- Floor of a bench plate shaker. It carries drive and case and keeps them still. 1,500 a year.
- Datum: orbit centre; x right, y rear.
- Three bearing blocks at radius 46 mm, at 180°, -60° and 60°. Each has a spigot 24.98 x 2.5 mm and three M4 threads on a 34 mm circle, at 0°, 120° and 240°. Centres true within 0.04 mm.
- A shaft end with a 12 mm clip hangs 3 mm below each spigot and must not stick out underneath.
- M4 points: case pillars (±116, -95), (±110, 70); feet (±100, -100), (±88, 104); motor posts (-96.4 ±19, ±19); lead clip (32, -2).
- M3 points: circuit board (-77, 66.5), (25, 66.5), (-77, 110.5), (-2, 110.5); rear panel (36, 104), (70, 104).
- Room inside the case: 274.5 x 261.6 mm, corner radii 72 front and 56 rear, sides closing 2.5° toward the rear.
- Rocking couple 0.35 N·m at 1,200 rpm. The other parts weigh 3.5 kg; the limit for all is 7.5 kg.

Mass is useful here, so the plate is mild steel, 6 mm thick and about 3.0 kg. At 8 mm it would weigh 4 kg and leave nothing of the 7.5 kg. The thickness also hides the shaft ends: 2.5 mm of spigot and 3 mm of shaft make 5.5 mm.

A laser cuts the outline, which follows the case with a gap of about 1.3 mm. The three 25 mm registers are bored in one set-up with the drilled holes, because the laser alone would not hold 0.04 mm. The spigots have 0.02 mm of play in them.

Since the registers locate the blocks, their screw holes are a loose 4.5 mm. The pillar holes are 4.8 mm, so that a moulded case can find its place. Feet, motor posts, clip, board and rear panel screw into threads in the plate itself, which saves nuts.

The model, in CadQuery:

```python
"""Base plate."""

import math
import cadquery as cq

FRONT, REAR, HALF, SIDE_ANGLE = -141, 120, 134, 2.5  # plan of the case's top face; its sides close in toward the rear
R_FRONT, R_REAR = 72, 56
PILLARS = [(s * x, y) for x, y in ((116, -95), (110, 70)) for s in (-1, 1)]
BASE_T = 6
BASE_INSET = 1
FEET = [(s * x, y) for x, y in ((100, -100), (88, 104)) for s in (-1, 1)]
CRANK_R = 46
CRANKS = [(CRANK_R * math.cos(math.radians(a)), CRANK_R * math.sin(math.radians(a))) for a in (180, -60, 60)]  # the first is driven
BLOCK_PCD = 34
REGISTER_D = 25
BLOCK_HOLES = [(BLOCK_PCD / 2 * math.cos(math.radians(a)), BLOCK_PCD / 2 * math.sin(math.radians(a))) for a in (0, 120, 240)]
BELT_SPAN = 50.42
MOTOR_AT = (CRANKS[0][0] - BELT_SPAN, 0)
MOTOR_POST = 19
MOTOR_POSTS = [(MOTOR_AT[0] + i * MOTOR_POST, j * MOTOR_POST) for i in (-1, 1) for j in (-1, 1)]
REAR_SCREWS = [(36, 104), (70, 104)]
BOARD_AT = (-26, 88.5)
BOARD_HOLES = [(-51, -22), (51, -22), (-51, 22), (24, 22)]
BOARD_SCREWS = [(BOARD_AT[0] + x, BOARD_AT[1] + y) for x, y in BOARD_HOLES]
LOOP_AT = (32, -12)
P_CLIP_ARM = 10
BASE_CLIP = (LOOP_AT[0], LOOP_AT[1] + P_CLIP_ARM)


def tan(angle):
    return math.tan(math.radians(angle))


def plan(inset):
    """The outline of the case's top face, drawn in by inset."""
    side = [(HALF - y * tan(SIDE_ANGLE) - inset / math.cos(math.radians(SIDE_ANGLE)), y) for y in (FRONT + inset, REAR - inset)]
    corners = side + [(-x, y) for x, y in side[::-1]]
    return (
        cq.Sketch()
        .polygon(corners + corners[:1])
        .vertices("<Y")
        .fillet(R_FRONT - inset)
        .reset()
        .vertices(">Y")
        .fillet(R_REAR - inset)
        .reset()
    )


BLOCK_SCREWS = [(x + u, y + v) for x, y in CRANKS for u, v in BLOCK_HOLES]
BASE_HOLES = {REGISTER_D: CRANKS, 4.8: PILLARS, 4.5: BLOCK_SCREWS, 4: FEET + MOTOR_POSTS + [BASE_CLIP], 3: BOARD_SCREWS + REAR_SCREWS}  # 4 and 3 are tapped

base = cq.Workplane("XY").placeSketch(plan(BASE_INSET)).extrude(BASE_T)  # its mass keeps the shaker still
for d, places in BASE_HOLES.items():
    base = base.pushPoints(places).circle(d / 2).cutThruAll()

result = base
```
